Between pod and elevon, the wing's trailing edge is fixed. Design that piece for the right wing, 120 a year.

Use the hinge line as datum: it passes x 125, y 114 at the pod and sweeps back 19° going outward. The wing ends there in a flat face 11 mm high, centred on z 0, to which your piece is bonded. The elevon starts at x 258. It is 55 mm long in line of flight, and its edge is turned up, lying between z 0.4 and 2.0. Your piece continues that section up to the elevon with running clearance. At the pod only 16.5 mm of length is left behind the hinge line.

On the launch rails the aircraft leans back against a round stop of 16 mm diameter, which touches your trailing edge at x 218. Count on 20 N when it is set down roughly.

It is a wedge, 11 mm high in front and 1.6 mm at the turned-up edge, so air meets the same section as on the elevon. The outer end stops at x 255, 3 mm short of it. From x 175 inward the edge runs forward to the pod, over a curve of 40 mm radius.

Solid nylon would be heavy so far aft. I print it in PA12 powder with four pockets open to the front: three 21 mm wide and one of 31 mm, with 3 mm webs between and 0.9 mm walls above and below. Loose powder falls out of the open side, and bonding to the wing closes it.

The deeper pockets end 37 mm behind the hinge line. The last 15 mm stay solid, and that is where the launcher's stop pushes, so 20 N meets full material and no thin wall.

The part in FreeCAD (millimetres):

```python
"""Right root tail."""

import FreeCAD as App
import Part
from FreeCAD import Vector
from math import atan2, cos, degrees, hypot, radians, tan

ROOT_X = 125
ROOT_HINGE, HINGE_SWEEP = 114, 19
HINGE_HALF = 5.5  # half the wing's depth along the hinge line
TAIL_Y = 5
TAIL_ROUND = 36
FIN_WALL = 0.9
ELEVON_FROM = 258
ELEVON_CHORD = 55
EDGE_TOP, EDGE_UNDER = 2.0, 0.4  # the trailing edge is turned up
KINK_X = 175  # from here inward the trailing edge curves forward to the pod
CAP_THICK = 1.6


def tand(angle):
    return tan(radians(angle))


def cosd(angle):
    return cos(radians(angle))


def tail_y(x):
    return TAIL_Y + hypot(x, TAIL_ROUND) - TAIL_ROUND


def along_hinge(x):
    return (x - ROOT_X) / cosd(HINGE_SWEEP)


def swept_strip(start, end, front, back, hand=1):
    """Plan of a strip along the hinge line, between two stations of the span, with its ends in line of flight."""
    return [(hand * (along_hinge(x) - y * tand(HINGE_SWEEP)), y) for x, y in ((start, back), (end, back), (end, front), (start, front))]


ELEVON_WIDTH = ELEVON_CHORD * cosd(HINGE_SWEEP)
TOP_SLOPE = degrees(atan2(HINGE_HALF - EDGE_TOP, ELEVON_WIDTH))
UNDER_SLOPE = degrees(atan2(HINGE_HALF + EDGE_UNDER, ELEVON_WIDTH))


def wedge(front_top, front_under, back, depth):
    """Section (y, z) of the wedge behind the hinge line, depth inside its outer faces."""
    top = [(-y, HINGE_HALF - y * tand(TOP_SLOPE) - depth / cosd(TOP_SLOPE)) for y in (front_top, back)]
    under = [(-y, y * tand(UNDER_SLOPE) - HINGE_HALF + depth / cosd(UNDER_SLOPE)) for y in (back, front_under)]
    return top + under


def prism(points, direction):
    """Solid swept from the closed polygon through points."""
    return Part.Face(Part.makePolygon(points + points[:1])).extrude(direction)


def wedge_bar(section, x, length):
    """Bar of a (y, z) section, from x on along the hinge line."""
    return prism([Vector(x, y, z) for y, z in section], Vector(length, 0, 0))


def make_right_root_tail():
    """The fixed trailing edge between pod and elevon, in the axes of the hinge line."""
    end = ELEVON_FROM - 3
    kink, root = along_hinge(KINK_X) + ELEVON_WIDTH * tand(HINGE_SWEEP), (ROOT_HINGE - tail_y(ROOT_X) + CAP_THICK) * cosd(HINGE_SWEEP)
    _, outer_back, outer_front, inner_front = swept_strip(ROOT_X, end, 0, -ELEVON_WIDTH)
    tail = wedge_bar(wedge(0, 0, ELEVON_WIDTH, 0), 0, along_hinge(end) + ELEVON_WIDTH)

    outline = [(root * tand(HINGE_SWEEP), -root), (kink, -ELEVON_WIDTH), outer_back, outer_front, inner_front]
    plan = prism([Vector(x, y, -10) for x, y in outline], Vector(0, 0, 20))
    kink_edges = [e for e in plan.Edges if e.CenterOfMass.distanceToPoint(Vector(kink, -ELEVON_WIDTH, 0)) < 0.01]
    plan = plan.makeFillet(40, kink_edges)
    tail = tail.common(plan)

    pockets = [wedge_bar(wedge(0, 0, 0.72 * ELEVON_WIDTH, FIN_WALL), x, 21) for x in (66, 90, 114)]
    pockets.append(wedge_bar(wedge(0, 0, 0.5 * ELEVON_WIDTH, FIN_WALL), 32, 31))
    return tail.cut(pockets).removeSplitter()


result = make_right_root_tail()
Part.show(result)
```
